We need the lid for the oil-filled housing of a gear reducer, 1,000 a year. It keeps splashing oil in and dust out, and comes off for looking at the teeth. There is no pressure inside.

Datum is the centre of the housing's opening, x along its length. The opening is 224 × 80 mm with 12 mm corners, in a flat rim 288 mm long and 122 mm wide. A 1 mm nitrile gasket lies between. The rim has ten tapped holes, 5/16-18 UNC: at x = 0 and ±66.5 with y = ±49, and at x = ±122 with y = ±21. The screws have 16.4 mm flanges.

The lid carries three mild steel bungs with 3/8 NPT threads, at x = -66.5, -3 and 86 on the centre line. Each has a 19.8 mm spigot, 3 mm long, over a 25 mm body, and comes up from below. Gear teeth turn 17 mm below the rim. Indoor use, oil up to 95 °C.

The lid has to press evenly on a soft gasket between ten screws and hold three pipe threads. With no pressure inside, sheet is enough: 3 mm DC01, which equals the spigot length, so the bungs end flush on top. DC01 presses and welds well. The bungs can be welded all round from below into 20 mm holes.

A flat sheet would flex and warp more easily, above all when the bungs are welded in. I press up a panel 5 mm high, 223 × 74 mm at its foot, which stiffens the middle and leaves a flat border for the gasket. Its sides slope at only 25° with 12 mm inside bends, a shallow draw for this steel.

The outline is 286 × 122 mm with 40 mm corners. The ten screw holes are 8.4 mm and lie almost 4 mm or more outside the bends, so pressing does not pull them oval. The blank is laser-cut, pressed, tumbled to take off burrs, and painted after welding.

The model, in OpenSCAD:

```openscad
// Cover.

$fn = 96;

eps = 0.01;

FACE_Y = 61;
SMALL_SCREW_CLEAR = 8.4;  // 5/16-18
COVER_T = 3;
BUNG_HOLE = 20;
COVER_X = 143;
COVER_R = 40;
PANEL_X = 111.5;
PANEL_Y = 37;
PANEL_R = 24;
PANEL_H = 5;
PANEL_SLOPE = 25;
PANEL_BEND = 12;
COVER_HOLES = concat(
    [for (x = [-66.5, 0, 66.5], y = [-49, 49]) [x, y]],
    [for (x = [-122, 122], y = [-21, 21]) [x, y]]
);
PORTS_X = [-66.5, -3, 86];

BEND_STEPS = 8;  // facets along each bend

// Rounded rectangle at height z, with corners of radius r about the panel's corner centres.
function panel_ring(r, z) = [
    for (q = [0:3], k = [0:$fn / 4])
        let (
            a = 90 * q + 360 * k / $fn,
            sx = (q == 0 || q == 3) ? 1 : -1,
            sy = q < 2 ? 1 : -1
        )
        [sx * (PANEL_X - PANEL_R) + r * cos(a), sy * (PANEL_Y - PANEL_R) + r * sin(a), z]
];

// Solid through a stack of panel rings, given as [r, z] from the bottom up.
module panel_stack(profile) {
    n = len(panel_ring(1, 0));
    m = len(profile);
    polyhedron(
        points = [for (p = profile) each panel_ring(p[0], p[1])],
        faces = concat(
            [[for (j = [0:n - 1]) j]],
            [for (i = [0:m - 2], j = [0:n - 1]) [i * n + j, (i + 1) * n + j, (i + 1) * n + (j + 1) % n]],
            [for (i = [0:m - 2], j = [0:n - 1]) [i * n + j, (i + 1) * n + (j + 1) % n, i * n + (j + 1) % n]],
            [[for (j = [n - 1:-1:0]) (m - 1) * n + j]]
        ),
        convexity = 4
    );
}

// All that lies under the cover's lower face (lift 0), or under a face that much above it.
module cover_form(lift) {
    grow = lift * tan(PANEL_SLOPE / 2);
    foot_r = PANEL_R + grow;
    top_r = foot_r - PANEL_H / tan(PANEL_SLOPE);
    foot_bend = PANEL_BEND + COVER_T - lift;
    top_bend = PANEL_BEND + lift;
    floor_r = 80;  // reaches past the cover's outline all round

    panel_stack(concat(
        [[floor_r, -20], [floor_r, lift]],
        [for (i = [0:BEND_STEPS])
            let (a = PANEL_SLOPE * i / BEND_STEPS)
            [foot_r + foot_bend * (tan(PANEL_SLOPE / 2) - sin(a)),
             lift + foot_bend * (1 - cos(a))]],
        [for (i = [BEND_STEPS:-1:0])
            let (a = PANEL_SLOPE * i / BEND_STEPS)
            [top_r - top_bend * (tan(PANEL_SLOPE / 2) - sin(a)),
             lift + PANEL_H - top_bend * (1 - cos(a))]]
    ));
}

module cover_outline() {
    difference() {
        offset(r = COVER_R, $fn = 192)
            square([2 * (COVER_X - COVER_R), 2 * (FACE_Y - COVER_R)], center = true);
        for (p = COVER_HOLES)
            translate(p)
                circle(d = SMALL_SCREW_CLEAR);
    }
}

module cover() {
    difference() {
        intersection() {
            translate([0, 0, -1])
                linear_extrude(2 * (COVER_T + PANEL_H) + 1)
                    cover_outline();
            cover_form(COVER_T);
        }
        cover_form(0);
        for (x = PORTS_X)
            translate([x, 0, -eps])
                cylinder(d = BUNG_HOLE, h = COVER_T + PANEL_H + 2 * eps);
    }
}

cover();
```
